Seal the hinged lid of a dock's water tank, which is carried by hand and, on the waste side, held at up to 8 kPa of vacuum. The lid's skirt, 2 mm wide, stops 1.4 mm above the tank's flat rim; measured from the dock's middle and the robot's centre, its outer edge runs from x 1.8 to 170.8 and y 6.3 to 192.2, with 7.7 mm corners at the inner side, front outer arcs of 85.7 mm about (96.0, 82.0) and 44.7 mm about (125.0, 53.0), and rear ones of 29.7 mm about (141.1, 168.2) and 59.7 mm about (119.9, 147.0). A lid spigot begins 5.4 mm inside that edge. Outside it, at x 78.8 to 87.2, two eyes for the tank's handle stand 2 mm above the rim, 0.5 mm from the edge at the front and 0.8 mm at the rear. The second tank, for clean water, is the mirror image, but for a notch across its rear rim, 4 mm wide and 1.2 mm deep, which must let air in under the seal as water is drawn. 120,000 pieces a year are needed.

The gap is 1.4 mm, so closed-cell foam 2 mm thick is squeezed by 30%. Open-cell foam would let air and water through. That takes up some warp in two large mouldings and still lets the lid be shut by hand. Vacuum pulls the lid down and presses the seal harder. Over the clean tank's notch the foam can spring back by 0.6 mm at most, which leaves 0.6 mm of the notch's depth open for air.

The outer edge follows the skirt. The ring is 3.2 mm wide, 1.2 mm more than the skirt, so where it is glued a little too far out it still covers the skirt's whole width. It must stay within 0.5 mm at the front and 0.8 mm at the rear, or it catches on the handle's eyes. It stays 2.2 mm clear of the spigot.

It is a flat ring cut from the roll on a steel-rule die. Being flat, and plain foam without an adhesive face, it turns over to fit the mirrored tank, and one die serves both. A moulded rubber profile would last longer but needs a mould and a groove to sit in.

The part in FreeCAD (millimetres):

```python
"""Lid gasket."""

import FreeCAD as App
import Part
from FreeCAD import Vector
import math

DRAFT = 0.5
TOWER_HALF = 178
TOWER_FRONT = -12
TOWER_REAR = 215
FRONT_CORNER, REAR_CORNER = (94, 53), (68, 38)  # the two arcs that blend each corner
LID_INSET = 8
LID_GAP = 3
BIG_TANK_FRONT = 6
BIG_TANK_REAR = 192.5

FRONT_STEP, REAR_STEP = ((large - small) * math.cos(math.radians(45)) for large, small in (FRONT_CORNER, REAR_CORNER))
TOWER_SEAM = TOWER_REAR - REAR_CORNER[0] + REAR_STEP  # the y at which the dock is widest


def tower_corners(inset):
    """The arcs of the +x side, as centre, radius, start and end. Each corner is blended from two; the dock's side widens toward the rear by its moulding draft."""
    lean = DRAFT + 0.05
    front = Vector(TOWER_HALF - FRONT_CORNER[1], TOWER_FRONT + FRONT_CORNER[0] - FRONT_STEP, 0)
    rear = Vector(front.x + (FRONT_CORNER[1] - REAR_CORNER[1]) / math.cos(math.radians(lean)) + (TOWER_SEAM - front.y) * math.tan(math.radians(lean)), TOWER_SEAM, 0)
    return [(front + Vector(-FRONT_STEP, FRONT_STEP, 0), FRONT_CORNER[0] - inset, -90, -45),
            (front, FRONT_CORNER[1] - inset, -45, -lean),
            (rear, REAR_CORNER[1] - inset, -lean, 45),
            (rear - Vector(REAR_STEP, REAR_STEP, 0), REAR_CORNER[0] - inset, 45, 90)]


def tank_plan(inset=0, front=BIG_TANK_FRONT, rear=BIG_TANK_REAR):
    """The outline of the tank and lid on the +x side."""
    x0, y0, y1 = LID_GAP / 2 + inset, front + inset, rear - inset
    r = max(8 - inset, 1)
    corners = tower_corners(LID_INSET + inset)

    # the outermost arcs stop at the front and rear edges of the tank
    centre, radius, start, end = corners[0]
    corners[0] = (centre, radius, math.degrees(math.asin((y0 - centre.y) / radius)), end)
    centre, radius, start, end = corners[3]
    corners[3] = (centre, radius, start, math.degrees(math.asin((y1 - centre.y) / radius)))

    # rounded corners beside the lid gap
    corners.append((Vector(x0 + r, y1 - r, 0), r, 90, 180))
    corners.append((Vector(x0 + r, y0 + r, 0), r, 180, 270))

    arcs = [Part.makeCircle(radius, centre, Vector(0, 0, 1), start, end) for centre, radius, start, end in corners]
    edges = []
    for arc, following in zip(arcs, arcs[1:] + arcs[:1]):
        edges.append(arc)
        p = arc.valueAt(arc.LastParameter)
        q = following.valueAt(following.FirstParameter)
        if p.distanceToPoint(q) > 1e-4:
            edges.append(Part.makeLine(p, q))
    return Part.Face(Part.Wire(edges))


thick = 2

outer = tank_plan(0.3).extrude(Vector(0, 0, thick))
inner = tank_plan(3.5).extrude(Vector(0, 0, thick))

result = outer.cut(inner)
Part.show(result)
```
